- Job: carries a toothed-belt idler beside a post and slides along it to tension the belt.
- Datum: the post's outer face. The post is 30 mm thick, with a slot 18 × 8.2 mm straight through.
- Idler: its inner sleeve has a 12 mm foot, a 5 mm bore and a length of 25.5 mm. The foot stands 3 mm outside the datum, and the belt runs 17 mm outside it.
- Tension screw: M4, along the slot, at the middle of the post's thickness.
- The setting is locked from the inner side, where a washer of 5.3 × 15 × 2 mm lies on the post.
- Belt pull: up to 500 N along the slot, from both strands together.
- Indoors, 1,200 a year.

The belt pulls 17 mm outside the post's face and the tension screw holds against it 15 mm inside, so together they try to tilt the axle with 500 × (17 + 15) = 16 N m. The idler's own 12 mm foot would bear on less than 2 mm on each side of the slot. So the axle has a flange of 24 × 3 that lies on the post, and 16,000 / 12 = 1,333 N of clamping keeps it seated. An M5 screw gives far more.

The 8 mm shank slides in the slot with 0.2 of play. It is 29 long, 1 less than the post, so the washer presses on the post and not on the shank.

Both ends have M5 threads: 11 deep outside for the idler's screw, and 8.5 inside for the locking screw. A cross thread M4 takes the tension screw at mid-thickness. The tap drills from both ends stop short of it, so no screw meets another.

It is one turned piece in free-cutting steel, because the threads carry the load. It is zinc plated against rust.

CAD program (build123d, mm):

```python
"""Idler axle."""

import math
from build123d import *

POST_W = 30
AXLE_D = 8
AXLE_FLANGE = (24, 3)
AXLE_THREADS = (11, 8.5)
PITCH = {2: 0.4, 3: 0.5, 4: 0.7, 5: 0.8, 6: 1, 8: 1.25, 10: 1.5}
CUT = Mode.SUBTRACT
ACROSS = {"X": Plane.YZ, "Y": Plane.XZ, "Z": Plane.XY}  # outlines and spots are (y, z), (x, z) and (x, y)


def across(axis, at):
    """The sketch plane square to an axis, at that coordinate."""
    return ACROSS[axis].offset(-at if axis == "Y" else at)


def outline(corners):
    """A face through corners (u, v) or (u, v, radius)."""
    face = Face(Wire.make_polygon([c[:2] for c in corners]))
    for u, v, radius in (c for c in corners if len(c) == 3):
        face = face.fillet_2d(radius, [min(face.vertices(), key=lambda p: math.hypot(p.X - u, p.Y - v))])
    return face


def rounds(axis, spots, d, start, end, mode=Mode.ADD):
    with Locations(across(axis, (start + end) / 2)), Locations(*[tuple(spot) for spot in spots]):
        Cylinder(d / 2, abs(end - start), mode=mode)


def holes(axis, spots, d, start, end):
    rounds(axis, spots, d, start, end, CUT)


def tapped(axis, spots, m, face, depth):
    """Blind threads, with the tap drill three pitches deeper."""
    holes(axis, spots, m, face, face + depth)
    holes(axis, spots, round(m - PITCH[m], 1), face, face + depth + math.copysign(3 * PITCH[m], depth))


def turned(profile, mode=Mode.ADD):
    """A profile of (radius, z) turned about Z."""
    revolve(Plane.XZ.location * outline(profile), Axis.Z, mode=mode)


AXLE_L = POST_W - 1

# Its flange lies on the post's outer face, z = 0, and bears the idler's tilt; the shank slides in the slot, and the tension screw pulls at its cross thread
(d, h), r = AXLE_FLANGE, AXLE_D / 2
with BuildPart() as part:
    turned([(0, -AXLE_L), (r - 0.5, -AXLE_L), (r, 0.5 - AXLE_L), (r, 0), (d / 2, 0), (d / 2, h - 0.5), (d / 2 - 0.5, h), (0, h)])
    tapped("Z", [(0, 0)], 5, h, -AXLE_THREADS[0])
    tapped("Z", [(0, 0)], 5, -AXLE_L, AXLE_THREADS[1])
    holes("Y", [(0, -POST_W / 2)], 4, -r, r)

result = part.part
```
